- What it does: the D-shaped cheek ring of a horse bit. It takes the bridle's cheek strap and one rein, steers against the horse's face, and stops the bit sliding through the mouth.
- Datum: the hinge axis, upright, at mid-height.
- It swings on a post 9.5 mm across and 65 mm long, centred on the datum and bored 5 mm right through. A 4.9 mm pin joins the two. End play: 0.1 to 0.3 mm.
- Straps: two, each 16 mm wide; clear opening of at least 55 mm each way.
- Height: 75 to 100 mm.
- Rein load: peaks of 150 N, straight out from the axis at worst. In a 2 kN pull it may bend but not come off.
- Outdoors, wet with saliva, against skin.
- 6,000 a year.

Two straps and a 65 mm post set the outline: a half circle of 41 mm centre-line radius on 28 mm legs. It stands 87.2 mm high and leaves 77 × 61.7 mm clear.

It is drop forged in 316 stainless, which is tough and resists saliva. The bow is 5 mm round, so it drafts itself from a flat parting. Taken as a plain ring, its crown carries 150 N × 41 mm / π = 2.0 N m, or 160 MPa against a yield of about 205. By the same sum a 4 mm bow would see 310 MPa.

Each leg flares through R5 into a knuckle 9.5 mm across, to match the post, and 11 mm tall. The knuckles' inner faces are milled 65.25 mm apart, for 0.25 mm of end play. Both are reamed to 5 mm in line. The pin is welded into them, so the bow is a closed ring that cannot spread off the post. The outer edges have R1 for the skin.

The model, in FreeCAD:

```python
"""Dee. The hinge axis is Z. The upper knuckle and half the bow, then their mirror image."""

import FreeCAD as App
import Part
from FreeCAD import Vector

BOW_D = 5
BOW_R = 41  # centre line
BOW_LEG = 28  # hinge axis to the centre of the half circle
DEE_H = 87.2  # over the knuckles
FLARE_R = 5  # bow into knuckle
EDGE_R = 1  # the knuckles' outer edges
POST_D = 9.5
POST_L = 65
END_PLAY = 0.25
BORE_D = 5  # reamed through post and knuckles
KNUCKLE_Z = (POST_L + END_PLAY) / 2

# the cylinder's seam is turned away from the bow
knuckle = Part.makeCylinder(
    POST_D / 2, 2 * (BOW_R - KNUCKLE_Z), Vector(0, 0, KNUCKLE_Z)
).rotated(Vector(0, 0, 0), Vector(0, 0, 1), 180)

section = Part.Face(Part.Wire(Part.makeCircle(BOW_D / 2)))
section.Placement = App.Placement(
    Vector(0, 0, BOW_R), App.Rotation(Vector(1, 1, 1), 120)
)
leg = section.extrude(Vector(BOW_LEG, 0, 0))
bend = section.translated(Vector(BOW_LEG, 0, 0)).revolve(
    Vector(BOW_LEG, 0, 0), Vector(0, 1, 0), 90
)
bow = leg.fuse(bend)

above = Part.makeBox(
    4 * POST_D, 4 * POST_D, POST_D, Vector(-2 * POST_D, -2 * POST_D, DEE_H / 2)
)
bore = Part.makeCylinder(BORE_D / 2, DEE_H)

dee = knuckle.fuse(bow)
dee = dee.makeFillet(
    FLARE_R, [e for e in dee.Edges if isinstance(e.Curve, Part.BSplineCurve)]
)
dee = dee.cut(above)
top = max(dee.Faces, key=lambda f: f.CenterOfMass.z)
dee = dee.makeFillet(EDGE_R, top.Edges)
dee = dee.cut(bore)

result = dee.fuse(dee.mirror(Vector(0, 0, 0), Vector(0, 0, 1)))
Part.show(result)
```
